Ten of these push rollers against the cam of a wheel motor, which makes 30,000 a year. Lengths run from the roller's axis, inward toward the shaft, in mm.

- Roller 30 x 44, lying across the piston. It turns in a half bush, 33.08 outside and 43.6 long. Both must stay in when the piston is handled.
- The cylinder has a 40 bore that seals and, further out, a 44 guide for the side force. With the piston fully out, the bore ends 36 inward; with it fully in, the floor is 42.5 inward. The step to the guide is then 17 inward.
- Running play 0.04.
- Seal to ISO 7425-1, 40 x 32.5 x 3.2.
- A 3 mm pin, 14.5 beside the piston's centre line, must stop it just past full stroke. Working and resting travel is 17 in all; the pin lies 30.5 inward when fully out. Its tip is 10.5 from the centre plane.
- 44 kN along the piston, 28 kN sideways, in oil.

The stepped cylinder sets a stepped piston: 39.96 mm at the skirt and 43.96 at the head. I turn it from tempered 42CrMo4 bar and cut the cradle before nitriding, which hardens the sliding faces without a quench that would distort the cradle.

The foot is 42.5 mm from the roller's axis, and the seal groove starts 2 mm from it. Fully out, the seal is then still 1.3 mm inside the bore. The head's full diameter runs from 13.5 mm below the axis to 2.5 above, so the side force enters the guide close to where the roller makes it.

The cradle wraps past the roller's middle. Its arms stand 5 mm above the axis, where the opening is 28.7 mm, less than the 30 mm roller. Lips also cover the edges of the bush. Both parts slide in from the end, and alone they could slide out the same way: the lips don't hold them endways, and only the cylinder's walls do so later. The head, 43.96 mm across, has no room for end walls beside a 44 mm roller. So I have a plastic clip put over each roller as soon as it is in, and left on while the piston is handled. Its jaws, 43 mm apart when free, grip the roller's ends. They reach 20 mm inward from the axis, past the bush at 16.5, so they close both ends of the cradle, and one meets the skirt if the roller shifts 2 mm. The clip comes off as the roller enters the cylinder.

A 4 mm slot runs past the stop pin and meets it 1 mm beyond full stroke.

CAD program (build123d, mm):

```python
"""Piston. The origin is on the roller's axis, and Z points outward, so the brief's inward lengths are negative here.

TRACK_R, BORE_FLOOR, STOP_AT and FREEWHEEL_R are radii from the shaft's axis.
"""

from build123d import *

EDGE = 1
TRACK_R = 142
BORE = 40
GUIDE_D = 44
PISTON_PLAY = 0.04
BORE_FLOOR = 67.5
STOP_AT = 96.5
STOP_ASIDE = 14.5
ROLLER_D = 30
SHELL_T = 1.5
SHELL_PLAY = 0.04
SKIRT, GUIDE_L, ARM_H, LIP_D = 42.5, 13.5, 5, 30.4  # the lips keep shell and roller from lifting out, and a clip holds them endways until the piston is in its cylinder
SEAL_ROOT_D = 32.5
SEAL_W = 3.2
SEAL_AT = 2
SLOT_W, SLOT_FLOOR, OVERRUN = 4, 10, 0.5  # out of the cam, the slot's end meets the stop pin 1 beyond full stroke
FREEWHEEL_R = BORE_FLOOR + SKIRT
SLOT_ENDS = (STOP_AT - (TRACK_R - ROLLER_D / 2) - OVERRUN, STOP_AT - FREEWHEEL_R)
SHELL_R = ROLLER_D / 2 + SHELL_PLAY


def rounded(corners):
    """A polygon of (x, y) or (x, y, blend radius)."""
    with BuildSketch() as section:
        Polygon(*[p[:2] for p in corners], align=None)
        for x, y, blend in (p for p in corners if len(p) == 3):
            fillet(section.vertices().sort_by_distance((x, y, 0))[0], blend)
    return section.sketch


def turned(points):
    """A half section of (r, z) or (r, z, blend radius), revolved about Z."""
    with BuildPart() as body:
        with BuildSketch(Plane.XZ):
            add(rounded(points))
        revolve(axis=Axis.Z)
    return body.part


def band(inner, outer, low, high):
    return [(inner, low), (outer, low), (outer, high), (inner, high)]


def piston_profile(stock=0):
    """Skirt and head, from the foot; the arms' tips are bevelled clear of the cam's slopes."""
    r, head = ((d - PISTON_PLAY) / 2 + stock for d in (BORE, GUIDE_D))
    return [(r - EDGE / 2, -SKIRT), (r, EDGE - SKIRT), (r, r - head - GUIDE_L), (head, -GUIDE_L), (head, ARM_H / 2), (head - 4 * EDGE, ARM_H)]


with BuildPart() as piston:
    add(turned([(0, -SKIRT), *piston_profile(), (0, ARM_H)]))
    add(turned(band(SEAL_ROOT_D / 2, BORE, SEAL_AT - SKIRT, SEAL_AT + SEAL_W - SKIRT)), mode=Mode.SUBTRACT)
    with BuildSketch(Plane.YZ):
        Circle(SHELL_R + SHELL_T)
        Rectangle(BORE, BORE, align=(Align.CENTER, Align.MAX), mode=Mode.INTERSECT)
        Circle(LIP_D / 2)
    extrude(amount=BORE, both=True, mode=Mode.SUBTRACT)
    with BuildSketch(Plane.YZ.offset(SLOT_FLOOR)):
        SlotCenterPoint((STOP_ASIDE, sum(SLOT_ENDS) / 2), (STOP_ASIDE, SLOT_ENDS[1]), SLOT_W)
    extrude(amount=BORE, mode=Mode.SUBTRACT)

result = piston.part
```
